- Purpose: fixes the lower right corner of a robot's upper front cover to a post under it.
- Datum: the axis of that upright post, 20 mm across, whose flat top is the seat.
- An M6 screw comes up through the post and stands 12 mm above the seat. It needs a metal thread, because the cover comes off for service; a press-in insert M6 × 12, 7 mm outside, is in stock.
- Cover: ABS, 3 mm. At the seat its inner face is 24 mm outboard of the datum. Upward it leans inward by 0.029 mm per mm, and toward the front it closes in by 0.025 mm per mm.
- Someone may lift the cover by its edge with 100 N.
- No screw may show outside.
- One per machine, 300 a year.

No screw may show, so the block is bonded inside the cover and takes the post's screw from below. ABS bonds well to the ABS cover. A piece of bar, sawn to the wall's slant and drilled, needs no tool.

The outboard face is cut to both angles, so it lies flat on the wall and the glue line stays even. It is 28 mm long and 22 high, so a 100 N lift shears the glue at 0.16 MPa and, 24 mm from the screw, bends it to about 1.1 MPa. Inboard, the block ends 10 mm from the axis, level with the post's edge, and so covers the whole seat.

A 6.7 mm hole, 18 deep, has room for the 12 mm insert and leaves 6 mm above it for a screw that stands a little long. 4 mm of roof closes it. The screw pulls the insert toward the open end, and a hole of the insert's own 7 mm would not grip it. So the hole is 0.3 mm smaller, and the insert is pressed in hot, so that the ABS sets round it.

The model, in FreeCAD:

```python
"""Right foot block, drawn in the robot's axes: +x is its left, y runs back and z up.
The post's axis stands at x = -234, y = 146, and its seat lies at z = 312."""

import FreeCAD as App
import Part
from FreeCAD import Vector

COVER_WALL = 3
FLANK_X, FLANK_LEAN, COVER_DRAFT = 264, 0.029, 0.025
TANK_Z = 274
SURROUND_BACK = 292
POST_AT = (234, 146)
POST_TOP = 312


def block(x0, x1, y0, y1, z0, z1):
    return Part.makeBox(x1 - x0, y1 - y0, z1 - z0, Vector(x0, y0, z0))


def flank(z):
    return FLANK_X - FLANK_LEAN * (z - TANK_Z)


def surround_x(y, z):
    return flank(z) + 2 - COVER_DRAFT * (SURROUND_BACK - y)


def surround_plane(side, y, z, offset=0):
    """A placement on the surround's face, moved along its outward normal, which is the local z."""
    normal = Vector(side, -COVER_DRAFT, FLANK_LEAN).normalize()
    origin = Vector(side * surround_x(y, z), y, z) + normal * offset
    return App.Placement(origin, App.Rotation(Vector(0, 0, 1), normal))


side = -1

x, y = side * POST_AT[0], POST_AT[1]
lug = block(*sorted((x - side * 10, x + side * 40)), y - 14, y + 14, POST_TOP, POST_TOP + 22)
outside = block(-50, 50, -50, 50, 0, 100)
lug = lug.cut(outside.transformed(surround_plane(side, y, POST_TOP, -COVER_WALL).toMatrix()))
lug = lug.cut(Part.makeCylinder(6.7 / 2, 18, Vector(x, y, POST_TOP)))  # 0.3 under the insert, which is pressed in hot

result = lug
Part.show(result)
```
